We need the lead screw for a hand-set torch slide. It raises about 4 kg, and must stay where it is left, with no lock, while the carriage shakes.

All positions are along the screw, from the inner face of the lower end plate (0 mm). That plate is 5 mm thick and has a 6 mm reamed hole. The upper end block's inner face is at 87 mm and its outer face at 99 mm; a bronze bush with an 8 mm bore lies flush with the inner face. The saddle between them has a brass nut, M12 x 1.75. Above the block sits a knob with an 8 mm bore, 15 mm deep, and an M4 set screw 7 mm above its foot. The knob also keeps the screw from dropping, and the end play should be under 0.1 mm. Steel dust is about. 600 a year.

A lead of 1.75 mm on a 10.9 mm mean diameter climbs at only 2.9 degrees. Steel on brass needs a friction coefficient of just 0.05 to hold at that angle, so the 4 kg cannot turn the screw back.

It is turned from free-cutting steel, which takes a clean thread, and blackened. The M12 thread fills the whole space between the end pieces, so the saddle can use all of it. Its ends are chamfered by 1.2 mm.

Below, a 6 mm tail runs in the end plate. Above, the thread ends in a shoulder that bears on the bush, and an 8 mm journal continues to 113 mm, 14 mm into the knob. Shoulder and knob hold the block between them with 0.06 mm of float. The last 11 mm of the journal has a flat for the set screw, so the knob cannot slip and its burr does not jam the bore.

The model, in CadQuery:

```python
"""Lift screw."""

import cadquery as cq

RUN = 0.04  # running clearance, off the shaft
BLOCK_T = 12
PLATE_T = 5
LIFT_LENGTH = 87
SCREW_D = 12
SCREW_TAIL = 6
SCREW_JOURNAL = 8
KNOB_SEAT = 14
SCREW_FLAT = 3.3
SCREW_FLOAT = 0.06  # between the screw's shoulder and its knob
KNOB_Z = BLOCK_T + SCREW_FLOAT / 2
KNOB_FLAT_L = 11


def stepped(steps, lead_in=0.5):
    """A shaft's outline from (diameter, start, end) steps, chamfered at both ends."""
    line = [point for d, start, end in steps for point in ((d / 2, start), (d / 2, end))]
    (r0, z0), (r1, z1) = line[0], line[-1]
    return [(r0 - lead_in, z0), (r0, z0 + lead_in), *line[1:-1], (r1, z1 - lead_in), (r1 - lead_in, z1)]


def turned(outside):
    """A turned solid from its outer line, rising in z."""
    profile = [(0, outside[0][1]), *outside, (0, outside[-1][1])]
    return cq.Workplane("XZ").polyline(profile).close().revolve(360, (0, 0, 0), (0, 1, 0))


def screw_line(length):
    start, end, r = 0.3, length - SCREW_FLOAT / 2, SCREW_D / 2
    line = stepped([(SCREW_TAIL - RUN, 0.5 - PLATE_T, start), (SCREW_D, start, end), (SCREW_JOURNAL - RUN, end, length + KNOB_Z + KNOB_SEAT)])
    return [*line[:3], (r - 1.2, start), (r, start + 1.2), (r, end - 1.2), (r - 1.2, end), *line[5:]]


def lead_screw(length):
    top = length + KNOB_Z + KNOB_SEAT
    flat = (
        cq.Workplane("XY", origin=(SCREW_FLAT, 0, top - KNOB_FLAT_L))
        .box(SCREW_D - SCREW_FLAT, SCREW_D, KNOB_FLAT_L, centered=(False, True, False))
    )
    return turned(screw_line(length)).cut(flat)


result = lead_screw(LIFT_LENGTH)
```
